A carriage runs along a floor track, and its long sides must be closed against chips. We need 20 of these side closures a year.

- Heights count from the floor, lengths from the carriage's middle.
- The carriage plate is steel, 544 mm long, with its underside at 216 mm. The closure joins it for good, flush with its long edge.
- The guide rails behind stand on seats at 177 mm.
- At each end a bellows frame has an ear lying against the closure's inner face, from 150 to 214 mm high. Its M5 threads are at 260 mm from the middle, at heights 160 and 203 mm.
- Floor anchor nuts reach 106 mm, and up to 5 mm more when the track is levelled down. Keep 10 mm clear of them.
- The only load is the light pull of the bellows.

A flat strip does this job: 544 × 91 × 3 mm, laser-cut from S235 so that it welds to the steel carriage plate. There are no bends, so the same blank serves both sides.

Its top edge meets the plate at 216 mm and its lower edge ends at 125 mm. That hides the rails, backs the whole of each bellows ear and leaves 19 mm over the anchor nuts, or 14 mm with the track levelled fully down. Of that, 10 mm must stay free, so the strip could be at most 4 mm deeper.

Four 5.5 mm holes, at 260 mm either side of the middle and at heights of 160 and 203 mm, pass the M5 screws into the ears. Their centres lie 12 mm from the strip's ends. The bellows hardly load it, so 3 mm is ample.

The part in CadQuery (millimetres):

```python
"""Carriage skirt, drawn lying flat: x counts from the carriage's middle, y is the height over the floor, and z the thickness."""

import cadquery as cq

CLEAR = {3: 3.4, 4: 4.5, 5: 5.5, 6: 6.6, 8: 9, 10: 11, 12: 13.5, 20: 22}
BEAM_H = 120
BEAM_Z = 45
SEAT_T = 12
RAIL_Z = BEAM_Z + BEAM_H + SEAT_T
BLOCK_TOP = 42
CARRIAGE_L = 544
CARRIAGE_Z = RAIL_Z + BLOCK_TOP
BLOCK_TRACK = 3
CARRIAGE_LOW = CARRIAGE_Z - BLOCK_TRACK
SKIRT_T, SKIRT_H = 3, 91  # its lower edge passes 19 over the anchors' nuts
SKIRT_SCREWS = [(x, z) for x in (-260, 260) for z in (160, 203)]

skirt = (
    cq.Workplane("XY")
    .center(0, CARRIAGE_LOW - SKIRT_H / 2)
    .rect(CARRIAGE_L, SKIRT_H)
    .extrude(SKIRT_T)
    .faces(">Z")
    .workplane(origin=(0, 0, SKIRT_T))
    .pushPoints(SKIRT_SCREWS)
    .hole(CLEAR[5])
)

result = skirt
```
